I'm after the side piece of an exoskeleton's upper-arm cuff. One sits in front of the arm and one behind, the same part turned over, so four a year.

Datum is the middle of a clamp block between two upright tubes, 23 mm ahead of and behind it. The wing hinges on its tube, 15.9 mm across, and opens 45° to let the arm in from the body's side. The block is 20 mm high and fills the tube's middle. The tube ends 22 above datum, and the next parts stand 31 above and 31 below it. The limb is up to 100 mm thick, centred 62 from datum toward the body. A hook-and-loop strap, 32 wide and 1.2 thick, must weave through the wing and close the cuff. The limb pushes with up to 170 N forward or back. It is worn over clothing, so leave no sharp edges.

Turning the same part over for the other side means it must be symmetrical about its mid-height. Two knuckles, 27 mm across, therefore sit above and below the clamp block with 0.3 mm of play. Their 16.2 mm bores turn on the tube.

From each knuckle an 8 mm rail sweeps round the limb on a 58 mm radius, so its inner side clears a 100 mm arm by 4 mm. The wing is 48 mm high, which leaves 32 mm between the rails for the strap. Five thin rungs, 2.6 mm thick, join the rails, and the strap weaves through them. It then pulls along the whole arc instead of at one slot. The rails have 3 mm rounded edges.

The curved ladder with its hinge is one piece of sintered nylon, printed with the bore upright so that it comes out round.

The part in FreeCAD (millimetres):

```python
"""Arm wing."""

import math
import FreeCAD as App
import Part
from FreeCAD import Vector

Z = Vector(0, 0, 1)
SIDES = (1, -1)
ROD_X = 23
SLEEVE_D = 15.875
CARRIER_H = 20
CUFF_CENTRE = Vector(0, 62, 0)
CUFF_RADIUS = 58
CUFF_START, CUFF_END = -48, 48
CUFF_WIDTH = 48
RAIL = 8
RUNG_T = 2.6
RUNGS = ((0, 0.12), (0.2, 0.34), (0.42, 0.58), (0.66, 0.8), (0.88, 1))  # shares of a wing's arc


def polar(r, angle, centre):
    return centre + Vector(r * math.cos(math.radians(angle)), r * math.sin(math.radians(angle)), 0)


def round_rims(solid, start, end, edge):
    rims = [e for e in solid.Edges if min(abs(e.CenterOfMass.z - start), abs(e.CenterOfMass.z - end)) < 1e-3]
    return solid.makeFillet(edge, rims)


def prism(face, start, end, edge=0):
    """Extrudes a face from start to end, with its rims rounded by edge."""
    solid = face.translated(Vector(0, 0, min(start, end))).extrude(Z * abs(end - start))
    return round_rims(solid, start, end, edge) if edge else solid


def slot(a, b, width):
    along = (b - a).normalize() * (width / 2)
    across = Z.cross(along)
    return Part.Face(Part.Wire([
        Part.LineSegment(a - across, b - across).toShape(),
        Part.Arc(b - across, b + along, b + across).toShape(),
        Part.LineSegment(b + across, a + across).toShape(),
        Part.Arc(a + across, a - along, a - across).toShape(),
    ]))


def cuff_point(share, out=0):
    return polar(CUFF_RADIUS + out, CUFF_START + share * (CUFF_END - CUFF_START), CUFF_CENTRE)


def cuff_arc(first, last, thick):
    """A stretch of a wing's arc with round ends."""
    middle, half = (first + last) / 2, thick / 2

    def p(share, side):
        return cuff_point(share, side * half)

    def tip(share, s):
        return p(share, 0) + Z.cross(p(share, 1) - p(share, 0)) * s

    arcs = (
        (p(first, 1), p(middle, 1), p(last, 1)),
        (p(last, 1), tip(last, 1), p(last, -1)),
        (p(last, -1), p(middle, -1), p(first, -1)),
        (p(first, -1), tip(first, -1), p(first, 1)),
    )
    return Part.Face(Part.Wire([Part.Arc(*a).toShape() for a in arcs]))


def ladder(hinge):
    """Two rails and the rungs that the strap weaves through, with necks that lead to the hinge."""
    edge = CUFF_WIDTH / 2
    tip = RUNG_T / 2 / (math.radians(CUFF_END - CUFF_START) * CUFF_RADIUS)
    parts = []
    for s in SIDES:
        parts.append(prism(cuff_arc(0, 1, RAIL), s * (edge - RAIL), s * edge, edge=3))
        parts.append(prism(slot(hinge, cuff_point(0), RAIL - 0.6), s * (edge - RAIL + 0.3), s * (edge - 0.3), edge=3))
    for first, last in RUNGS:
        parts.append(prism(cuff_arc(first + tip, last - tip, RUNG_T), RAIL / 2 - edge, edge - RAIL / 2))
    return parts


edge = CUFF_WIDTH / 2
blend = slot(Vector(ROD_X + 8.5, -5.5, 0), cuff_point(0.22), RAIL + 0.6)  # each rail sweeps round the outside of its knuckle

parts = ladder(hinge=Vector(ROD_X + 6, 6, 0))
for s in SIDES:
    start, end = sorted((s * (CARRIER_H / 2 + 0.3), s * (edge + 0.2)))
    knuckle = Part.makeCylinder(27 / 2, end - start, Vector(ROD_X, 0, start))
    parts.append(round_rims(knuckle, start, end, 1.5))
    parts.append(prism(blend, s * (edge - RAIL + 0.15), s * (edge - 0.15), edge=3.5))

wing = parts[0].multiFuse(parts[1:]).removeSplitter()
bore = Part.makeCylinder((SLEEVE_D + 0.3) / 2, 2 * CUFF_WIDTH, Vector(ROD_X, 0, -CUFF_WIDTH))

result = wing.cut(bore)
Part.show(result)
```
